The outer shell of a microscope objective is what the user grips, wipes with 70% ethanol and turns with up to 400 N mm either way. It fits over a brass body, with heights taken from the body's landing face on the nosepiece. The body offers a 28.1 mm pilot up to 11.5, a 28 x 0.5 thread from 13 to 18, a 27.3 mm barrel, and a flat front face at 45.5 between 25 and 26.7 mm diameter. A lens cell's nose rises through the middle: 20.4 mm across up to 48.8, 18.4 at 50.45 and 14.4 at 50.85. No torque may reach that nose, but the joint to it must be sealed. Light needs a 14.2 mm opening. The shell may reach 52.5 high and 34 mm across. The landing face may be trimmed by up to 0.2 before the shell goes on, and the shell must never touch the nosepiece. Yearly need: 2,000.

Torque has to enter the body and bypass the lens cell. The sleeve therefore screws onto the body's thread, with locker, and stops when an inner step lands on the front face at 45.5. Its lip stays 0.15 mm off the nose, and soft sealant fills that gap.

It is turned from free-cutting brass, matted on the cylinder, then plated with nickel and chrome against wiping, with the thread masked. A 28.2 mm counterbore runs on the pilot with 0.1 mm of play, which leaves room for the plating.

The outside is 30 mm, so the wall over the counterbore and the thread relief is 0.9 mm. The rear edge starts at 0.4, still 0.2 mm clear after the deepest trim. In front, the outside tapers to 19.2 mm at the tip, 51.5 high. The inside tapers too, clearing the nose while staying open to a boring bar. The opening is 14.4 mm, chamfered where tissue passes.

CAD program (build123d, mm):

```python
"""Sleeve."""

import math
from build123d import *

PARFOCAL = 60
WORKING_DISTANCE = 8.5
TIP_Z = PARFOCAL - WORKING_DISTANCE
SKIM = 0.2  # the shoulder is skimmed on test, this far either way at most, until the focus lies at PARFOCAL
EDGE = 0.2  # broken edges
RELIEF_W, RELIEF_OVER = 1.5, 0.2  # groove where a thread runs out
BODY_FRONT_Z = 45.5
PILOT_D, PILOT_Z = 28.1, 11.5  # guides the rear of the sleeve and keeps thread locker off the shoulder
SLEEVE_THREAD_D, SLEEVE_THREAD_Z = 28, (PILOT_Z + RELIEF_W, 18)
SLEEVE_D, SLEEVE_REAR_Z = 30, SKIM + 0.2
CONE_Z, TIP_D = TIP_Z - 6, 19.2
OPENING_D, OPENING_CHAMFER = 14.4, 0.3
LIP_Z = TIP_Z - 0.5  # underside of the lip round the opening
COUNTERBORE_D, COUNTERBORE_Z = PILOT_D + 0.1, PILOT_Z + 1
SLEEVE_BORE, SLEEVE_THREAD_END = 27.5, SLEEVE_THREAD_Z[1] + 1
SLEEVE_SEAT_D = 25.5  # step that lands on the front of the body
HOLLOW_D, HOLLOW_Z = 18.4, 50.6  # top of the inside cone


def section(*corners):
    """Half section of a round piece, from its corners as (diameter, height)."""
    with BuildSketch(Plane.XZ) as sketch:
        Polygon(*[(d / 2, z) for d, z in corners], align=None)
    return sketch.sketch


def band(inner, outer, low, high):
    """Half section of a plain ring."""
    return section((inner, low), (outer, low), (outer, high), (inner, high))


def rims(piece, *corners):
    """The round edges of a piece at these corners."""
    circles = piece.edges().filter_by(GeomType.CIRCLE)
    return [e for e in circles if any(math.dist((2 * e.radius, e.arc_center.Z), c) < 0.001 for c in corners)]


with BuildPart() as sleeve:
    revolve(section((0, SLEEVE_REAR_Z), (SLEEVE_D, SLEEVE_REAR_Z), (SLEEVE_D, CONE_Z), (TIP_D, TIP_Z), (0, TIP_Z)))
    revolve(section((0, SLEEVE_REAR_Z), (SLEEVE_BORE, SLEEVE_REAR_Z), (SLEEVE_BORE, BODY_FRONT_Z), (SLEEVE_SEAT_D, BODY_FRONT_Z),
                    (HOLLOW_D, HOLLOW_Z), (OPENING_D, LIP_Z), (OPENING_D, TIP_Z), (0, TIP_Z)), mode=Mode.SUBTRACT)
    revolve(band(0, COUNTERBORE_D, SLEEVE_REAR_Z, COUNTERBORE_Z), mode=Mode.SUBTRACT)
    revolve(band(0, SLEEVE_THREAD_D, COUNTERBORE_Z, SLEEVE_THREAD_END), mode=Mode.SUBTRACT)
    revolve(band(0, SLEEVE_THREAD_D + RELIEF_OVER, SLEEVE_THREAD_END, SLEEVE_THREAD_END + RELIEF_W), mode=Mode.SUBTRACT)
    chamfer(rims(sleeve, (OPENING_D, TIP_Z)), OPENING_CHAMFER)
    chamfer(rims(sleeve, (SLEEVE_D, SLEEVE_REAR_Z), (COUNTERBORE_D, SLEEVE_REAR_Z)), EDGE)

result = sleeve.part
```
